We need a joint between a leg and a cross-tube low on a drone's landing gear. The cross-tube keeps the two sides from spreading.

The leg is a 20 mm tube that runs straight through. The cross-tube is also 20 mm, with a 16 mm bore, and meets the leg at 70.2 degrees. Its end stops 17 mm from the leg's axis and holds a flush M5 thread. One M5 x 40 screw, from the far side of the leg, passes through a hole in the leg along the cross-tube's axis. It needs about 9 mm of thread.

In a hard landing the cross-tube pulls with about 170 N. The joint sits near wet ground and gets chemical splashes. The mould may have side cores along one line only. Quantity is 1,200 a year.

One screw should hold both tubes, so the screw goes through the leg and draws the cross-tube against a floor in the joint. With its head seated 14 mm behind the leg's axis and the floor 17 mm in front, an M5 x 40 screw has 9 mm left for the thread.

I mould the tee in PA6-GF30, which doesn't rust and is stiff enough for a 170 N pull. Both bores are 20.2 mm. The branch reaches 40 mm from the leg's axis, so it holds 23 mm of the cross-tube.

The mould's side cores are used up by the branch and the screw hole, which share one line. The leg's bore lies at 70.2 degrees to them and can't have a core of its own. So the 38 mm long sleeve round the leg is made of three half bands: the middle one on one side, the two outer ones on the other. The mould's halves form them directly, and together they still surround the leg.

The model, in build123d:

```python
"""Brace tee."""

import math
from build123d import *

CLEAR = {3: 3.4, 4: 4.5, 5: 5.5}  # clearance holes
GEAR_D, GEAR_WALL, GEAR_SEAT = 20, 2, 20.2
LEG_SPLAY, LEG_RAKE = 20, 7
TEE_D, TEE_RUN, TEE_REACH, TEE_FLOOR = 27, 38, 40, 17
BRACE_TEE_BACK = 14
TEE_BAND = 14  # the run is three half bands, as the mould has no slanted core
LEG_UP = Vector(-math.sin(math.radians(LEG_SPLAY)) * math.cos(math.radians(LEG_RAKE)), -math.sin(math.radians(LEG_RAKE)), math.cos(math.radians(LEG_SPLAY)) * math.cos(math.radians(LEG_RAKE)))
BRACE_TEE_ANGLE = math.degrees(math.acos(-LEG_UP.X))
UP = (Align.CENTER, Align.CENTER, Align.MIN)
DOWN = (Align.CENTER, Align.CENTER, Align.MAX)


def sin(angle):
    return math.sin(math.radians(angle))


def cos(angle):
    return math.cos(math.radians(angle))


def tan(angle):
    return math.tan(math.radians(angle))


def facing(at, way, x_dir=None):
    """A place at a point, with its z along way."""
    return Location(Plane(origin=at, x_dir=x_dir, z_dir=way))


def turned(points, axis=Axis.Z):
    """A solid of revolution: (radius, z) about Z, or (x, radius) about X."""
    with BuildPart() as body:
        with BuildSketch(Plane.XZ):
            Polygon(*points, align=None)
        revolve(axis=axis)
    return body.part


def tee_branch(angle):
    return facing((0, 0, 0), (cos(angle), sin(angle), 0))


def tee_band():
    """The room of the run's middle band, which narrows downward for draft."""
    with BuildPart() as band:
        with BuildSketch(Plane.XZ):
            Trapezoid(TEE_BAND + 2 * TEE_D * tan(2), 2 * TEE_D, 88, rotation=180)
        extrude(amount=TEE_D, both=True)
    return band.part


def tee_windows():
    """Over the run's middle band and under its two outer bands."""
    with BuildPart() as slot:
        with BuildSketch():
            Rectangle(2 * TEE_RUN, GEAR_SEAT)
        extrude(amount=TEE_D, both=True, taper=-1)
    over, under = (split(slot.part, Plane.XY, keep, mode=Mode.PRIVATE) for keep in (Keep.TOP, Keep.BOTTOM))
    return over & tee_band(), under - tee_band()


angle = BRACE_TEE_ANGLE
back = BRACE_TEE_BACK

windows = tee_windows()
with BuildPart() as body:
    Cylinder(TEE_D / 2, TEE_RUN, rotation=(0, 90, 0))
    with Locations(tee_branch(angle)):
        Cylinder(TEE_D / 2 - 0.3, TEE_REACH, align=UP)
        Cone(5.5, 7, back, align=DOWN)
        add(turned([(0, 0), (GEAR_D / 2 - GEAR_WALL, 0), (GEAR_D / 2 - GEAR_WALL, TEE_FLOOR), (GEAR_SEAT / 2, TEE_FLOOR), (GEAR_SEAT / 2, TEE_REACH - 0.6), (GEAR_SEAT / 2 + 0.6, TEE_REACH), (0, TEE_REACH)]), mode=Mode.SUBTRACT)
        Cylinder(CLEAR[5] / 2, back, align=DOWN, mode=Mode.SUBTRACT)
        with Locations((0, 0, -back)):
            Cone(6, 5.5, 5, align=DOWN, mode=Mode.SUBTRACT)  # the screw's head
    Cylinder(GEAR_SEAT / 2, 2 * TEE_RUN, rotation=(0, 90, 0), mode=Mode.SUBTRACT)
    add(windows, mode=Mode.SUBTRACT)

result = body.part
```
